- A pair of these anchors the cylinder that moves a drill's feed beam to and fro: 60 pieces a year.
- Datum: the cylinder's pin, 40 mm, at right angles to the piece.
- The cylinder's eye is 80 mm across and 50 mm wide, between the pair. Its barrel runs forward, parallel to the mounting face.
- Mounting face: 47.3 mm beside the pin. It is made of two upright pads, one from 70 to 20 mm behind the pin, the other from 5 mm behind to 45 mm ahead.
- Load: 19.6 kN along the barrel one way and 11.6 kN the other, shared by both pieces. It reverses at every hole.
- Splashed with drilling mud.

The pull runs along the mounting face, not away from it, so the foot is bent and should be long in that direction. I let it cover both pads: 115 mm, from 70 mm behind the pin to 45 mm ahead.

One piece takes 9.8 kN at 47.3 mm. That gives 9,800 × 47.3 / (19.05 × 115² / 6) = 11 MPa at the foot, low enough for welds under a load that reverses. The gap between the pads stays open.

It is cut by laser from 19.05 mm S355 plate. The eye has a 42 mm radius round a 40.2 mm hole, in which the pin slides; straight flanks run from it to the ends of the foot. The section beside the hole is 834 mm², so the pull gives 12 MPa there. The cylinder's eye, 40 mm in radius, turns 7.3 mm clear of the pads.

The part in build123d (millimetres):

```python
"""Cradle lug. x runs forward; the cylinder's pin stands at x = -150, y = -200, and the mounting face lies at y = -152.7."""

import math
from functools import cache
from build123d import *

T12 = 12.7
T19 = 19.05
LUG = 0.2
CLEVIS = 40
EYE_LUG = 80
CRADLE_HALF = 140
BEAM_U = (-2100, 1530)
ADVANCE_Y = -200
ADVANCE_U = (-150, BEAM_U[1] - EYE_LUG)


def polar(r, degrees, centre=(0, 0)):
    return centre[0] + r * math.cos(math.radians(degrees)), centre[1] + r * math.sin(math.radians(degrees))


def outline(*points, mode=Mode.ADD):
    """A polygon; a third number rounds that corner."""
    if sum(a[0] * b[1] - a[1] * b[0] for a, b in zip(points, points[1:] + points[:1])) < 0:
        points = points[::-1]
    face = Face(Wire.make_polygon([p[:2] for p in points]))
    for x, y, r in (p for p in points if len(p) > 2):
        face = face.fillet_2d(r, [min(face.vertices(), key=lambda v: math.hypot(v.X - x, v.Y - y))])
    add(face, mode=mode)


def disc(d, *points):
    with Locations(*points or [(0, 0)]):
        Circle(d / 2)


def holes(d, *points):
    with Locations(*points or [(0, 0)]):
        Circle(d / 2, mode=Mode.SUBTRACT)


def eye(centre, r, *points):
    """A lug: a round end at centre with tangents to the first and the last of points, which run anticlockwise."""
    touch = lambda p, turn: polar(r, math.degrees(math.atan2(p[1] - centre[1], p[0] - centre[0]) + turn * math.acos(r / math.dist(p[:2], centre))), centre)
    outline(centre, touch(points[0], -1), *points, touch(points[-1], 1))
    disc(2 * r, centre)


@cache
def make_cradle_lug():
    with BuildPart() as part:
        with BuildSketch():
            eye((ADVANCE_U[0], ADVANCE_Y), 42, (ADVANCE_U[0] + 45, -CRADLE_HALF - T12), (ADVANCE_U[0] - 70, -CRADLE_HALF - T12))
            holes(CLEVIS + LUG, (ADVANCE_U[0], ADVANCE_Y))
        extrude(amount=T19)
    return part.part


result = make_cradle_lug()
```
